An arm that presses cable into a plough's trench is a welded box with two side plates, their inner faces 161 mm apart. Its front wall is still to be designed. The wall runs straight from the arm's pivot, where a 140 mm sleeve crosses the box, down to the head of a curved shoe 892 mm from the pivot's centre. The side plates' front edge is tangent to a 100 mm radius round the pivot, and the wall must sit inside that edge with room for a fillet weld. When the cable pulls hardest, bending of the arm puts about 100 kN along the wall. It works under water; two are needed each year.

The wall is one flange of a bending box, loaded along its length, so a flat strip between the side plates is the right form.

Its width is the 161 mm between them. The length is 866 mm: it stops 20 mm short of the shoe's head, to leave that joint open for welding, and at the top ends level with the pivot.

With 9.5 mm of S355 the section is 1533 mm², so 100 kN makes 65 MPa. The width is only 17 times the thickness and both long edges are welded, so it won't buckle.

Set 15 mm inside the side plates' edge, its inner face passes 75 mm from the pivot's centre and clears the sleeve by about 5 mm. That limits the thickness too. It is a laser-cut rectangle without holes or bends.

The part in build123d (millimetres):

```python
"""Depressor front: the front wall of the arm.

The constants are (forward, up) in the plough's side view. The solid's origin is the middle of the wall's lower end, with x forward, y up and z across the arm; the pivot's centre is then at x = 149, y = 857.
"""

import math
from build123d import *

def along(a, b, distance, aside=0):
    """The point that lies a distance from a toward b, and so far to the left of that line."""
    length = math.dist(a[:2], b[:2])
    u, v = (b[0] - a[0]) / length, (b[1] - a[1]) / length
    return a[0] + u * distance - v * aside, a[1] + v * distance + u * aside


def polar(centre, radius, angle):
    return centre[0] + radius * math.cos(math.radians(angle)), centre[1] + radius * math.sin(math.radians(angle))


def bearing(a, b):
    return math.degrees(math.atan2(b[1] - a[1], b[0] - a[0]))


def turning(a, b, c):
    """Degrees by which the way a, b, c turns to the left at b."""
    return (bearing(b, c) - bearing(a, b) + 180) % 360 - 180


def tangent(a, b):
    """Both ends of the straight edge from one corner of an outline to the next."""
    ra, rb = (*a, 0)[2], (*b, 0)[2]
    normal = bearing(a, b) + math.degrees(math.asin((ra - rb) / math.dist(a[:2], b[:2]))) - 90
    return polar(a, ra, normal), polar(b, rb, normal)


def shifted(path, aside):
    """The same path, so far to its left."""
    turns = [0, *(turning(*path[k - 1:k + 2]) for k in range(1, len(path) - 1))]
    points = [(*along(a, b, aside * math.tan(math.radians(turn / 2)), aside), *a[2:]) for a, b, turn in zip(path, path[1:], turns)]
    return [*points, along(path[-1], path[-2], 0, -aside)]


def flange(corners, thickness):
    """The middle line of a strip that is welded between two side plates, a weld's land inside their edge."""
    return shifted([tangent(*corners[:2])[0], *corners[1:-1], tangent(*corners[-2:])[1]], LAND + thickness / 2)


SIDES = (-1, 1)  # right and left of a strip's middle line
T10 = 9.53
T13 = 12.7
BEND_RADIUS = 40
LAND = 15
CABLE_BEND = 1500
CHUTE_ANGLE = 45
SEAM_LEAD = 5
DEPRESSOR_PIVOT = (-2560, 2000)
DEPRESSOR_WIDTH = 180
DEPRESSOR_DIP = 5  # degrees by which the arm can dip below the place drawn here, for a thinner cable
SHOE_CENTRE, SHOE_START, SHOE_BACKED = (-4240, 1675), -DEPRESSOR_DIP - 1, 6  # the shoe runs on behind the side plates until it rises again, even at full dip, so that the cable leaves it on the curve
SHOE_LEAD = (CABLE_BEND - T13) * math.tan(math.radians((CHUTE_ANGLE - SHOE_START) / 2))
SHOE_CORNER = polar(polar(SHOE_CENTRE, CABLE_BEND - T13, SHOE_START - 90), SHOE_LEAD, SHOE_START)
SHOE_HEAD = polar(SHOE_CORNER, SHOE_LEAD + 700, CHUTE_ANGLE)
DEPRESSOR_TOE = polar(polar(SHOE_CENTRE, CABLE_BEND - T13, SHOE_BACKED - 90), -SEAM_LEAD, SHOE_BACKED)
DEPRESSOR = [(*DEPRESSOR_PIVOT, 100), (-3230, 1000), (DEPRESSOR_TOE[0] + 25, 380), DEPRESSOR_TOE, (*SHOE_CENTRE, CABLE_BEND - T13), SHOE_HEAD]
DEPRESSOR_FRONT = flange([along(SHOE_HEAD, DEPRESSOR_PIVOT, 20), DEPRESSOR[0]], T10)


def local(point, corners):
    return point[0] - corners[0][0], point[1] - corners[0][1]


def band(path, thickness):
    """The edge of a strip along its middle line; a corner (u, v, r) is bent to that inside radius."""
    faces = {way: [local(p, path) for p in shifted(path, way * thickness / 2)] for way in SIDES}
    with BuildSketch() as sketch:
        with BuildLine():
            for way, points in faces.items():
                start = points[0]
                for k in range(1, len(path) - 1):
                    turn = turning(*path[k - 1:k + 2])
                    radius = (*path[k], BEND_RADIUS)[2] + (thickness if way * turn < 0 else 0)
                    lead = radius * math.tan(math.radians(abs(turn) / 2))
                    bend_in, bend_out = along(points[k], points[k - 1], lead), along(points[k], points[k + 1], lead)
                    Line(start, bend_in)
                    TangentArc(bend_in, bend_out, tangent=polar((0, 0), 1, bearing(start, bend_in)))
                    start = bend_out
                Line(start, points[-1])
            for end in (0, -1):
                Line(faces[-1][end], faces[1][end])
        make_face()
    return sketch.sketch


with BuildPart() as part:
    extrude(band(DEPRESSOR_FRONT, T10), (DEPRESSOR_WIDTH - 2 * T10) / 2, both=True)

result = part.part
```
